Each mower has two steering housings, left and right, which are mirror images. Please design the seal between housing and cover.

The joint is flat. Seen from above on the left side, its outer outline has these corners, in mm outboard and rearward of the kingpin, with their radii: (−59.5, −52) R8, (21.5, −55) R10, (42, −34) R10, (42, 40) R20, (7.5, 108) R14, (−59.5, 108) R8. The housing's wall is 2.6 mm thick at the joint and the cover's 2.2. Both are flush outside. Screw posts inside stop the cover with a gap of 1 mm. Only two screws pull it down, so the seal must yield easily. They come up from below, through wells in the housing's posts that are open to the outside. Rain and hosing, IP56. 6,000 a year.

Two screws on a joint 163 mm long can't press a hard seal evenly, so I use soft closed-cell foam. It is 1.5 mm thick and squeezed to the 1 mm gap, by a third.

The outer edge follows the joint's outline. The ring is 3 mm wide, which covers the thicker wall of 2.6 mm and leaves 0.4 mm for misplacing outward. Misplaced inward, it bares the wall's outer edge by as much as it is off. The screws lie inside the ring, so it needs no holes. But it doesn't seal their wells: with the foam alone, water can pass the screws' heads and the dry faces of the posts, and the housing misses IP56. So each screw goes in with a ring of neutral-cure silicone sealant under its 8 mm head, round the 4.9 mm hole. The head overlaps the hole by (8 − 4.9) / 2 = 1.55 mm all round, and the sealant closes the well there. It must be renewed whenever the cover has been off. Anaerobic flange sealant won't do, as it can crack the cover's ASA posts.

The ring is flat and alike on both faces. Turned over, it fits the mirrored housing, so one steel-rule die cuts all 6,000.

CAD program (OpenSCAD, mm):

```openscad
// Pod gasket, as it lies on the left side: x points outboard, y rearward, and the kingpin's axis is at x 275.5, y 290.

$fn = 96;
eps = 0.01;

POD_WAIST = [[216, 238, 8], [297, 235, 10], [317.5, 256, 10], [317.5, 330, 20], [283, 398, 14], [216, 398, 8]];
POD_FOAM = 1.5;
POD_RIM = 3;

function flat(p) = [p[0], p[1]];
function unit(v) = v / norm(v);

// The arc of radius r that rounds corner p, between the directions a (arriving) and b (leaving).
function corner(p, r, a, b) =
    let (
        turn = atan2(cross(a, b), a * b),
        heading = atan2(a[1], a[0]),
        centre = p + unit(b - a) * r / cos(turn / 2),
        steps = ceil($fn * turn / 360)
    )
    [for (i = [0:steps])
        let (h = heading + turn * i / steps)
        centre + r * [sin(h), -cos(h)]];

// A convex outline through corners [u, v, radius], counterclockwise, moved inward by `by`.
module outline(points, by = 0) {
    n = len(points);
    offset(delta = -by)
        polygon([for (k = [0:n - 1])
            let (
                p = flat(points[k]),
                a = unit(p - flat(points[(k + n - 1) % n])),
                b = unit(flat(points[(k + 1) % n]) - p)
            )
            each corner(p, points[k][2], a, b)]);
}

// An outline drawn from start to end.
module pad(points, start, end, by = 0) {
    translate([0, 0, start])
        linear_extrude(height = end - start)
            outline(points, by);
}

difference() {
    pad(POD_WAIST, 0, POD_FOAM);
    pad(POD_WAIST, -eps, POD_FOAM + eps, POD_RIM);  // the screws stand inside; silicone under their heads seals their wells
}
```
